In the roof of a robot arm's turret is a slot through which a driver reaches the eight screws of the waist joint. This part closes it in use and must come out again for service. The roof is 9 mm thick; the slot is 60 wide and 64 long. One end meets the turret's wall. The other is open until a side piece is bolted across it. The shoulder's hub turns 16 mm above the roof, and motor and cables lie below. It carries no load, but drips from a bar's valves fall on it. The arm is built 100 times a year.

Since one end of the slot is open during assembly, the part can slide in from there like a drawer, and the side piece then locks it in. It needs no screws.

The body fills the slot with 0.3 mm of play on every side. Lips 1.6 mm thick lie above and below the roof and overlap its long edges by 2.5 mm, so the part can neither fall in nor lift out, and drips there have to find their way round a step. The upper lip stands 1.9 mm proud, well under the hub.

The two ends have no such step. Walls rise from the roof there, and leave a lip nothing to overlap. Left open, a gap 0.3 mm wide and 60 mm long at each of them lets drips fall straight onto motor and cables. So a 3 mm bead of neutral-cure silicone closes both gaps from above, once the side piece is on, and runs down onto the roof at the lip's corners. A long nozzle reaches in under the hub. On the lip the bead's top is 1.9 + 3 = 4.9 mm above the roof, which leaves 11.1 mm to the hub. It is cut away for service, and laid anew afterwards.

It is hollowed from below to walls of 1.6 to 1.7 mm, which saves powder. A groove along both sides and a pocket in one piece suit laser-sintered PA12, and 100 a year wouldn't pay for a mould with slides. The part is smoothed and painted like the turret.

CAD program (build123d, mm):

```python
"""Turret shutter: y points up from the roof's upper face, and z runs along the slot."""

from build123d import *

CUT = Mode.SUBTRACT


def block(xs, ys, zs, mode=Mode.ADD):
    with Locations(tuple(sum(v) / 2 for v in (xs, ys, zs))):
        Box(*[abs(b - a) for a, b in (xs, ys, zs)], mode=mode)


SHOULDER_HIGH = 355
SHUTTER_PLAY = 0.3  # at the slot's two ends a bead of silicone closes it from above
NECK_TOP = 190
TURRET_LOW, TURRET_ROOF = NECK_TOP - SHOULDER_HIGH, -72
TURRET_GAP = 32
TURRET_ROOM, TURRET_SLOT = ((-76, 21), (TURRET_LOW + 12, TURRET_ROOF - 9), 11), (-60, 0)
width = TURRET_SLOT[1] - TURRET_SLOT[0]
wall = TURRET_ROOF - TURRET_ROOM[1][1]
half = TURRET_GAP

play = SHUTTER_PLAY
with BuildPart() as shutter:
    block((play - width / 2, width / 2 - play), (-wall - play, play), (play - half, half - play))
    for ys in ((play, play + 1.6), (-wall - play - 1.6, -wall - play)):
        block((-width / 2 - 2.5, width / 2 + 2.5), ys, (play - half, half - play))
    block((2 - width / 2, width / 2 - 2), (-wall - play - 1.6, play), (2 - half, half - 2), CUT)

result = shutter.part
```
